The wearer of an exoskeleton turns this part, often in gloves, to choose one of four seat-lock settings 45 degrees apart, and must see which is set. It drives a steel cam in the thigh housing. Measured outward from the housing's metal lid, the cam's 6 mm journal ends at 6.5 mm and has an M3 thread in its end. A 3 mm pin, 6.5 mm from the axis on the side that shows the setting, ends at 3.4 mm. In a slot of the lid it also stops the cam at the first and last settings. A plastic cover lies from 2.5 to 4.5 mm, with a 25 mm round opening. The detent needs about 270 N mm. The part must come off with one hand tool, so that the lid can be lifted, and must not rub on the lid. Production is 100 a year, for dusty indoor work.

Glove and eye are both served by a pointer: a grip 10 mm wide and 8 mm high that narrows to a 1 mm tip radius. At the tip, 11.5 mm out, the detent takes 270 / 11.5 = 23 N.

Under the grip is a 24 mm disc, flush with the cover and 0.5 mm clear of its opening all round. Its underside stays 0.5 mm off the lid.

A 6.1 mm bore centres the knob on the journal. The pin only passes on the torque, so its slot is 3.2 mm wide but 3.8 mm long in the radial direction; a round hole would fight the bore for the centre. One M3 screw, its head sunk in the grip, clamps 2 mm of plastic onto the journal's end.

PA12 printed from powder needs no mould at 100 a year, and forms bore, slot and pointer in one piece. Such a print strays by about 0.2 mm, more than the bore's 0.1 mm of play, so a 6.1 mm drill ground flat then clears the bore, and a 3.2 mm one the blind slot, at both its ends, until the knob slips on. The pin's force of 270 / 6.5 = 42 N is light work for it. At an end stop the pin bears the hand's whole twist: a hard one of 1 N m gives 1000 / 6.5 = 154 N, a nominal 22 MPa on the 3 x 2.3 mm that bears, or half of the 45 MPa that PA12 takes.

CAD program (build123d, mm):

```python
"""Lock knob. One screw holds it on the cam, so that it comes off before the lid; the cam's stop pin drives it.

Z runs outward along the cam's axis, and the lid's outer face lies at Z = 16.5."""

import math
from build123d import *

PLAY = 0.1  # on each side of what slides
LEAD = 0.3  # lead-in of a seat
PITCH = {2: 0.4, 3: 0.5, 4: 0.7, 5: 0.8, 6: 1, 8: 1.25}
CLEAR = {2: 2.4, 3: 3.4, 4: 4.5, 5: 5.5}
RIM = 12.5
LID_T = 4
LID_TOP = RIM + LID_T
COVER_FACE = 21
CAM_JOURNAL = 6
CAM_STOP_R = 6.5
CAM_STOP_PIN = 3
LOCK_KNOB_D = 24
LOCK_KNOB_FLOAT = 0.3  # the journal alone centres the knob; the pin that drives it floats so far in and out


def turned(point, degrees, about=(0, 0)):
    """A point turned about the origin, then shifted to about."""
    c, s = math.cos(math.radians(degrees)), math.sin(math.radians(degrees))
    return (about[0] + point[0] * c - point[1] * s, about[1] + point[0] * s + point[1] * c, *point[2:])


def corner(before, at, after):
    """Start, middle and end of the arc that rounds the corner at (x, y, radius), and the angle that it turns by."""
    p, radius = Vector(at[:2]), at[2] if len(at) > 2 else 0
    a, b = (Vector(before[:2]) - p).normalized(), (Vector(after[:2]) - p).normalized()
    half = math.radians(a.get_angle(b)) / 2
    turn = math.copysign(180 - a.get_angle(b), b.cross(a).Z)
    return p + a * radius / math.tan(half), p + (a + b).normalized() * radius * (1 / math.sin(half) - 1), p + b * radius / math.tan(half), turn


def closed(arcs):
    """The face inside a ring of arcs (start, middle, end) and the lines between them."""
    edges = []
    for (start, middle, end), following in zip(arcs, arcs[1:] + arcs[:1]):
        if (end - start).length > 1e-6:
            edges.append(Edge.make_three_point_arc(start, middle, end))
        if (following[0] - end).length > 1e-6:
            edges.append(Edge.make_line(end, following[0]))
    face = Face(Wire(edges))
    return face if face.normal_at().Z > 0 else -face


def outline(*corners):
    """A polygon through corners (x, y) or (x, y, radius)."""
    return closed([corner(corners[k - 1], c, corners[(k + 1) % len(corners)])[:3] for k, c in enumerate(corners)])


def tangent(a, b):
    """The way, in degrees, that the line from circle a to circle b looks out to its right."""
    (x0, y0, r0), (x1, y1, r1) = a, b
    return math.degrees(math.atan2(y1 - y0, x1 - x0) - math.asin((r1 - r0) / math.hypot(x1 - x0, y1 - y0))) - 90


def wrapped(*circles):
    """The outline that runs anticlockwise round circles (x, y, radius); it passes inside those of negative radius."""
    ways = [tangent(a, b) for a, b in zip(circles, circles[1:] + circles[:1])]
    arcs = []
    for k, (x, y, r) in enumerate(circles):
        sweep = math.copysign((math.copysign(1, r) * (ways[k] - ways[k - 1])) % 360, r)
        arcs.append(tuple(Vector(turned((r, 0), ways[k - 1] + f * sweep, (x, y))) for f in (0, 0.5, 1)))
    return closed(arcs)


def slot(a, b, width):
    return wrapped((*a, width / 2), (*b, width / 2))


def slab(face, z0, z1, mode=Mode.ADD, plane=Plane.XY):
    extrude(plane.offset(z0).location * face, amount=z1 - z0, dir=plane.z_dir, mode=mode)


def spun(*profile):
    """A solid of revolution about Z through (radius, z)."""
    return Solid.revolve(Plane.XZ.location * outline(*profile), 360, Axis.Z)


def over(z, points):
    return [Pos(*p[:2], z) for p in points]


def under(z, points):
    return [Pos(*p[:2], z) * Rot(180, 0, 0) for p in points]


def holes(places, d, depth, lead=0, far_lead=0, recess=None, blind_thread=False, blind_ream=False):
    """Holes into the faces at places: with lead-ins, a counterbore (d, depth), or the drill's depth below a thread or a reamed seat."""
    r = d / 2
    mouth = [(recess[0] / 2, 0), (recess[0] / 2, -recess[1]), (r, -recess[1])] if recess else [(r + lead, 0), (r, -lead)] if lead else [(r, 0)]
    foot = [(r, far_lead - depth), (r + far_lead, -depth)] if far_lead else [(r, -depth)]
    if blind_thread:
        foot += [(r - PITCH[d] / 2, -depth), (r - PITCH[d] / 2, -depth - 3 * PITCH[d])]
    if blind_ream:
        foot += [(pilot(d) / 2, -depth), (pilot(d) / 2, -depth - 1)]
    with Locations(*places):
        add(spun((0, 0), *mouth, *foot, (0, foot[-1][1])), mode=Mode.SUBTRACT)


def slots(places, d, depth, reach, lead):
    """Short slots into the faces at places, to reach (x, y) on each side, with a lead-in or countersink all round."""
    ends = (-reach[0], -reach[1]), reach
    with BuildPart(mode=Mode.PRIVATE) as opening:
        slab(slot(*ends, d), lead - depth, 0)
        extrude(slot(*ends, d), amount=lead, taper=-45)
    with Locations(*[place * Pos(0, 0, -lead) for place in places]):
        add(opening.part, mode=Mode.SUBTRACT)


def pilot(d):
    """The drill that goes before a reamer."""
    return round((d - (0.2 if d < 9 else 0.3)) * 20) / 20


CAM_END = COVER_FACE + 2
KNOB_FOOT, KNOB_FLOOR, KNOB_GRIP = LID_TOP + 0.5, CAM_END + 2, COVER_FACE + 8

r, foot = LOCK_KNOB_D / 2, KNOB_FOOT
with BuildPart() as knob:
    add(spun((0, foot), (r, foot), (r, COVER_FACE), (0, COVER_FACE)))
    slab(wrapped((5.5 - r, 0, 5), (0, 0, 5), (r - 1.5, 0, 1), (0, 0, 5)), COVER_FACE, KNOB_GRIP)  # the grip is a pointer, to eye and glove
    fillet(knob.faces().sort_by(Axis.Z)[-1].edges(), 0.8)
    holes(under(foot, [(0, 0)]), CAM_JOURNAL + PLAY, CAM_END - foot, LEAD)
    slots(under(foot, [(CAM_STOP_R, 0)]), CAM_STOP_PIN + 2 * PLAY, 3.2, (LOCK_KNOB_FLOAT, 0), LEAD)
    holes(over(KNOB_GRIP, [(0, 0)]), CLEAR[3], KNOB_GRIP - CAM_END, recess=(6.2, KNOB_GRIP - KNOB_FLOOR))

result = knob.part
```
